This is the silver fairing behind the camera head of a toy tank. It hides the lift's opening in the deck. Datum: the ground, midway between the axles; y runs to the tail, z up.

- Its roof lies on a curve that falls from z = 54 at y = 24 to z = 33 at y = 57. It is 35 mm wide at y = 25 and closes to a point at the tail. A black wall, trimmed to suit, is cemented under its rim.
- Its front is a slope of 38 degrees, rising to the tail from y = 10.5, z = 41.6. The lowered head stops 0.4 mm above it.
- A lift arm 10.4 mm wide and a link above it swing through the slope on the centre line. The link's upper edge crosses the slope as far back as y = 23.
- Two 2 mm tapping screws come up at x = ±12.5, y = 28.5, and end at z = 48. They must clamp the lift's wings, whose tops are at z = 43.

A hand may lean on it with 50 N. We need 100,000 a year.

Roof and slope together form an inverted V that is open below. I mould them as one ABS piece that leaves the tool in a straight pull, with no slide, and paint it silver.

The roof is 1.5 mm thick measured upright; square to its surface that is 1.4 mm at the front and 1.1 mm at the tail. It has a 1.1 mm rolled edge, and the slope is a 1.3 mm plate. A slot 11.6 mm wide gives the arm 0.6 mm on each side. It runs back to y = 24.2, which leaves the raised link 1.2 mm at the slope's upper face but only 0.4 mm at the plate's lower edge, and keeps the roof's front edge unbroken.

Two bosses, 4.1 mm across at their ends, hang from the roof down to z = 43, so the screws pull them straight onto the wings. The pilot holes are about 1.6 mm wide and 5.8 mm deep. The screws reach 5 mm into them and don't bottom. A hand's load goes down through these bosses and the black wall, so the roof has no ribs to show through the paint.

The part in CadQuery (millimetres):

```python
"""Rear cover."""

import math
import cadquery as cq

WALL = 1.5
THIN = 1.3
DRAFT = 0.7
PILOT = 1.6
BOSS = 4.1
WELL_Z = 41.6
RAMP_FOOT_Z = WELL_Z + 0.05
SLOT_HALF = 5.8
TURRET = [((0, -28.7, 46), (0, -20.7, 60)), ((8.4, -26.7, 46), (7.1, -19.4, 59.7)), ((15.5, -20.6, 46), (13, -14.7, 59)), ((19.9, -11, 46), (17.1, -6.5, 57.5)),
          ((21.4, 1, 46), (19, 3, 55.5)), ((21.7, 13, 42), (19.1, 14, 53)), ((19.5, 25, 41), (17.6, 25, 50)), ((15.7, 36, 39), (14.6, 36, 44.5)),
          ((10.6, 46, 36), (10, 45.7, 39)), ((4.8, 54.4, 32), (4.7, 54, 34)), ((0, 56.8, 31), (0, 56.4, 33))]
ROOF_LINE = [(-36, 60.6), (-22, 60.9), (-8, 60.4), (6, 58.8), (24, 54.1), (38, 46.8), (48, 40), (57, 32.6), (66, 23)]
ROOF_CROWN, ROOF_EDGE = 2.2, 1.1
RAMP_Y = 10.5
RAMP_ANGLE = 38
RAMP_EDGE = [(20.45, RAMP_Y + 0.8), (18.7, 16.8), (14.3, 28)]  # x, y: the ramp's plate ends inside the black wall
WING_Z = (41.4, 43)
COVER_SCREW = (12.5, 28.5)


def post(at, tip, root, d):
    """An upright drafted round at (x, y)."""
    height = root - tip
    return cq.Workplane(obj=cq.Solid.makeCone(d / 2, d / 2 + height * math.tan(math.radians(DRAFT)), height, cq.Vector(*at, tip)))


def pilot(at, mouth, floor, d):
    """An upright drafted hole for a tapping screw."""
    depth = floor - mouth
    return cq.Workplane(obj=cq.Solid.makeCone((d + 0.06) / 2, (d + 0.06 - 0.02 * depth) / 2, depth, cq.Vector(*at, mouth)))


def both(*places):
    """Places on the left, and their mirror images on the right."""
    return [(side * x, *rest) for x, *rest in places for side in (1, -1)]


def lengths(points):
    run = [0]
    for a, b in zip(points, points[1:]):
        run.append(run[-1] + math.dist(a, b))
    return run


def turret_ring(z):
    """The turret's outline at height z."""
    points = [cq.Vector(*foot) + (cq.Vector(*edge) - cq.Vector(*foot)) * ((z - foot[2]) / (edge[2] - foot[2])) for foot, edge in TURRET]
    points += [cq.Vector(-p.x, p.y, p.z) for p in points[-2:0:-1]]
    start = len(TURRET) - 1
    ring = cq.Edge.makeSpline(points[start:] + points[:start], periodic=True, parameters=list(range(len(points) + 1)))
    return cq.Wire.assembleEdges([ring])


def turret():
    """The leaning wall round the head and the fairing."""
    return cq.Workplane(obj=cq.Solid.makeLoft([turret_ring(z) for z in (27, 63)], True))


def roof(drop=0.0):
    """All that lies under the turret's domed top."""
    sections = []
    for x in (-32, 0, 32):
        points = [cq.Vector(x, y, z - drop - ROOF_CROWN * (x / 19) ** 2) for y, z in ROOF_LINE]
        top = cq.Edge.makeSpline(points, parameters=lengths(ROOF_LINE))
        base = cq.Wire.makePolygon([points[-1], cq.Vector(x, points[-1].y, 10), cq.Vector(x, points[0].y, 10), points[0]])
        sections.append(cq.Wire.assembleEdges([top, *base.Edges()]))
    return cq.Workplane(obj=cq.Solid.makeLoft(sections))


def turret_body():
    """Head and fairing as one, with the roof's rolled edge."""
    return turret().intersect(roof()).faces(">Z").edges().fillet(ROOF_EDGE)


def behind_ramp(gap=0.0):
    """All that lies behind and under the sloping joint."""
    return (
        cq.Workplane()
        .box(120, 180, 70 - gap, centered=(True, True, False))
        .translate((0, 0, -70))
        .rotate((0, 0, 0), (1, 0, 0), RAMP_ANGLE)
        .translate((0, RAMP_Y, WELL_Z))
    )


def ramp_plate():
    """The sloping plate that the head stops just above, with stock above it."""
    right = RAMP_EDGE
    left = [(-x, y) for x, y in reversed(RAMP_EDGE)]
    return (
        cq.Workplane("XY", origin=(0, 0, RAMP_FOOT_Z))
        .moveTo(*right[0])
        .threePointArc(right[1], right[2])
        .lineTo(*left[0])
        .threePointArc(left[1], left[2])
        .close()
        .extrude(20)
        .cut(behind_ramp(THIN))
    )


# for the arm and the link
slot = cq.Workplane().box(2 * SLOT_HALF, 24.2, 30, centered=(True, False, False)).translate((0, 0, 30))

cover = (
    turret_body()
    .intersect(behind_ramp())
    .cut(roof(WALL).cut(ramp_plate()))
    .cut(slot)
)
for at in both(COVER_SCREW):
    cover = cover.union(post(at, WING_Z[1], 60, BOSS).intersect(roof(WALL / 2)))
    cover = cover.cut(pilot(at, WING_Z[1], WING_Z[1] + 5.8, PILOT))

result = cover
```
